- Carries the drive from a motor pinion to a screw gear in a closed, greased case.
- Gears: module 1, 20 degree teeth, 10 mm wide, all at one level. The pinion has 24 teeth and its axis is 26.5 mm away; the screw gear has 48 and is 38.5 mm away.
- Datum: the lower face of those gears.
- Bearings: 8 x 16 x 5 mm at both ends. The lower one's upper face is at -13 mm, the upper one's lower face at +17. Inner rings, about 10.5 mm across at the side, must be tight on this piece; outer rings slide in the case.
- Room: 18 mm round the axis.
- Load: 40 N at each mesh when the motor is at its 0.48 N m limit; about 2500 rpm; both directions.
- Ten a year.

The centre distances fix the tooth count: 2 × 38.5 - 48 = 29, and 2 × 26.5 - 24 gives the same. Since 29 shares no factor with 24 or 48, the same teeth don't keep meeting and wear stays even. The tips reach 15.5 mm, inside the 18 mm of room.

Gear and shaft are one piece of 42CrMo4, turned, then hobbed. A separate gear would need a key or a press fit, and the teeth could run out against the journals. 

Necks of 10.5 mm lead to the bearings and touch only their inner rings. The two meshes push with 80 N at most, which puts about 5 MPa of bending stress on the necks. Both journals are ground to 8.006 mm for a press fit, made on the bench before the idler goes into its case.

CAD program (build123d, mm):

```python
"""Idler."""

from math import acos, cos, degrees, radians, sin, tan
from build123d import *

B688 = (8, 16, 5)
LEAD = 0.5
IDLER_JOURNAL = B688[0] + 0.006
SPIDER_BOSS = 10.5
CASE_Z = 147
ROD_MODULE = 1
IDLER_TEETH = 29
ROD_GEAR_Z = 160
ROD_FACE = 10
ROOF_Z = 177
UP = (0, 0, 1)
CUT = Mode.SUBTRACT


def polar(r, angle):
    return r * cos(radians(angle)), r * sin(radians(angle))


def turned(*steps, mode=Mode.ADD):
    """Revolves a half section about z. Each corner is (diameter, z) or (diameter, z, chamfer)."""
    plain, points = [Vector(s[0] / 2, s[1]) for s in steps], []
    for k, (p, step) in enumerate(zip(plain, steps)):
        ends = (plain[k - 1], plain[(k + 1) % len(plain)])
        points += [p + (q - p).normalized() * step[2] for q in ends] if len(step) > 2 else [p]
    with BuildSketch(Plane.XZ) as half:
        Polygon(*points, align=None)
    revolve(half.sketch, Axis.Z, mode=mode)


def tip_d(module, count):
    return module * (count + 2)


def backlash(module):
    return 0.05 * module


def teeth(module, count, z):
    """Cuts 20 degree involute gaps into a blank; the middle of a tooth lies on +x."""
    pitch = module * count / 2
    base, root, tip = pitch * cos(radians(20)), pitch - 1.25 * module, pitch + 1.2 * module
    involute = lambda r: degrees(tan(acos(min(base / r, 1))) - acos(min(base / r, 1)))
    half_gap = lambda r: 90 / count + degrees(backlash(module) / 2 / pitch) - involute(pitch) + involute(r)
    flank = [max(base, root + 0.4 * module), pitch, tip]
    with BuildSketch(Plane.XY.offset(z[0]), mode=Mode.PRIVATE) as gap:
        with BuildLine():
            low, high = ([polar(r, side * half_gap(r)) for r in flank] for side in (-1, 1))
            floor = [polar(root, side * (half_gap(flank[0]) - degrees(0.2 * module / root))) for side in (-1, 1)]
            ThreePointArc(low)
            ThreePointArc(high)
            Line(low[2], high[2])
            Polyline(low[0], *floor, high[0])
        make_face()
    cutter = extrude(gap.sketch, z[1] - z[0], dir=UP, mode=Mode.PRIVATE)
    add([Rot(0, 0, (k + 0.5) * 360 / count) * cutter for k in range(count)], mode=CUT)


tip, low, high = tip_d(ROD_MODULE, IDLER_TEETH), CASE_Z - ROD_GEAR_Z, ROOF_Z - ROD_GEAR_Z
d, width = IDLER_JOURNAL, B688[2]
with BuildPart() as gear:
    turned((0, low - width), (d, low - width, LEAD), (d, low), (SPIDER_BOSS, low), (SPIDER_BOSS, 0), (tip, 0), (tip, ROD_FACE),
           (SPIDER_BOSS, ROD_FACE), (SPIDER_BOSS, high), (d, high), (d, high + width, LEAD), (0, high + width))
    teeth(ROD_MODULE, IDLER_TEETH, (0, ROD_FACE))

result = gear.part
```
